Please design the arm under a climber's pedal. It joins a level tray to an upright mounting plate that leans back by 15°.

Datum: the point where the plane of the tray's underside meets the plate's front face.
- Tray: 4 mm steel, 185 mm wide, from 40 to 340 mm out from the datum.
- Plate: 30 mm wide. Its two M10 hexagon bolts are 21 mm above and 85 mm below the datum, along its face. A ring spanner must reach both.
- A strap loop hangs under the tray 215 mm out. Its opening is 40 mm deep, and a strap has to pass below your arm.

Load: 2,000 N anywhere along the tray, including its outer end. Feet also land off centre. Sweat and wet shoes. Two per machine, 600 a year.

The arm is a single upright plate under the middle of the tray, because depth resists bending with the least steel. Its top edge is level and 320 mm long, and its root edge is cut at 15° to lie against the mounting plate.

The root is 65 mm deep. That takes up 67 mm of the plate's face and leaves both bolt heads free for a ring spanner. From there the lower edge rises to 14 mm at the tip. At the strap loop the arm is about 32 mm deep, so 8 mm stays open for the strap.

With 2,000 N at the tray's outer end, the worst section is about 275 mm out, where the arm is 21.6 mm deep: 2,000 × 65 / 932 mm³ = 140 MPa. S355 gives a good margin. The 12 mm thickness is there for the twist from a foot placed off centre.

Laser cutting gives the whole shape. The arm is welded to plate and tray, then powder-coated.

CAD program (CadQuery, mm):

```python
"""Pedal arm."""

from math import radians, tan
import cadquery as cq

LEAN = 15  # back from upright
TAN = tan(radians(LEAN))
ARM_L, ARM_ROOT, ARM_TIP, ARM_T = 320, 65, 14, 12

result = (
    cq.Workplane("YZ")
    .polyline([(0, 0), (-ARM_L, 0), (-ARM_L, -ARM_TIP), (-ARM_ROOT * TAN, -ARM_ROOT)])
    .close()
    .extrude(ARM_T / 2, both=True)
    .edges("|X")
    .edges("<Y")
    .edges("<Z")
    .fillet(8)
)
```
